Two of these go in each robot, 120,000 a year. The part is the toothed inner layer of a track belt that drives a robot up wet glass, and it carries the belt's pull.

Dimensions in mm, radii from the wheel axes.

- Two equal wheels, axes fixed 52.5 apart, no tensioner.
- Each has 24 round grooves of radius 1.6, widening to 1.77 at one face, centred at radius 18.2, for a 5 mm pitch at radius 19.1.
- The rims average radius 18.5 and taper by 0.17 over their width. The flanges leave 16.6 between them.
- A soft tread is moulded over the ring afterwards, out to radius 22. It must not peel or creep round.

The pull is 12 to 15 N when climbing and 31 N at its peak. Teeth must not climb out of their grooves. Expect water and mild cleaner.

With fixed axes the ring itself must stay at length. Even if the whole belt, 3.5 x 16 mm, were a soft elastomer of 5 MPa, 12 N would stretch it by about 4 %, and its teeth would miss their grooves. I use a polyester elastomer of 72 Shore D, about 530 MPa, which still bends round the wheels.

The belt has 45 teeth: 2 x 52.5 plus one wheel's 120 mm makes 225 mm. The band is 1.1 mm thick and 16 mm wide, 17.6 mm² in section, and runs close to the pitch line. It is made 0.17 % short, which sets 530 x 17.6 x 0.0017 = 16 N in each run. The peak pull stretches it by 0.3 %.

The teeth are round, of radius 1.45 mm, and sit 0.1 mm deeper than the grooves' centres. At the grooves' narrow end that leaves about 0.15 mm at each side and 0.05 mm at the bottom. On the back, opposite each tooth, stands a dovetail 1 mm high that widens from 1.2 to 2 mm, so the tread is locked by shape as well as by bond. The ring is injection moulded in its running oval.

CAD program (build123d, mm):

```python
"""Belt ring."""

import math
from build123d import *

LEAST_DRAFT = 0.6
CUT = Mode.SUBTRACT
BELT_W = 16
BELT_PITCH, BELT_TEETH, WHEEL_TEETH = 5, 45, 24
WHEELBASE = (BELT_TEETH - WHEEL_TEETH) * BELT_PITCH / 2
PITCH_R = WHEEL_TEETH * BELT_PITCH / (2 * math.pi)
WHEEL_R, TOOTH_AT, TOOTH_R, RING_T = 18.6, 18.2, 1.45, 1.1
BELT_STRETCH = 0.06  # on the wheels' mean radius: 0.17 % of the ring's length, which is 16 N in each run
RING_IN = WHEEL_R - BELT_W / 2 * math.tan(math.radians(LEAST_DRAFT)) - BELT_STRETCH
RING_R = RING_IN + RING_T
DRIVE = (-WHEELBASE / 2, 0)


def belt_places(r):
    """A place for each tooth of the belt, r from the wheel axes, with y pointing outward."""
    places, half = [], WHEELBASE + math.pi * PITCH_R
    for k in range(BELT_TEETH):
        turn, s = divmod(k * BELT_PITCH + 1e-9, half)
        angle = max(s - WHEELBASE, 0) / PITCH_R
        x, y = DRIVE[0] + min(s, WHEELBASE) + r * math.sin(angle), r * math.cos(angle)
        places.append(Rot(0, 0, 180 * turn) * Location((x, y, 0), -math.degrees(angle)))
    return places


def ring_back():
    """The hard ring's outside, with the dovetails that lock the tread to it."""
    with BuildSketch() as back:
        SlotCenterToCenter(WHEELBASE, 2 * RING_R)
        with Locations(*belt_places(RING_R)):
            Polygon((-0.5, -0.3), (0.5, -0.3), (1, 1), (-1, 1), align=None)
    return back.sketch


with BuildPart() as ring:
    with BuildSketch():
        add(ring_back())
        SlotCenterToCenter(WHEELBASE, 2 * RING_IN, mode=CUT)
        with Locations(*belt_places(TOOTH_AT - 0.1)):
            Circle(TOOTH_R)
    extrude(amount=BELT_W / 2, both=True)

result = ring.part
```
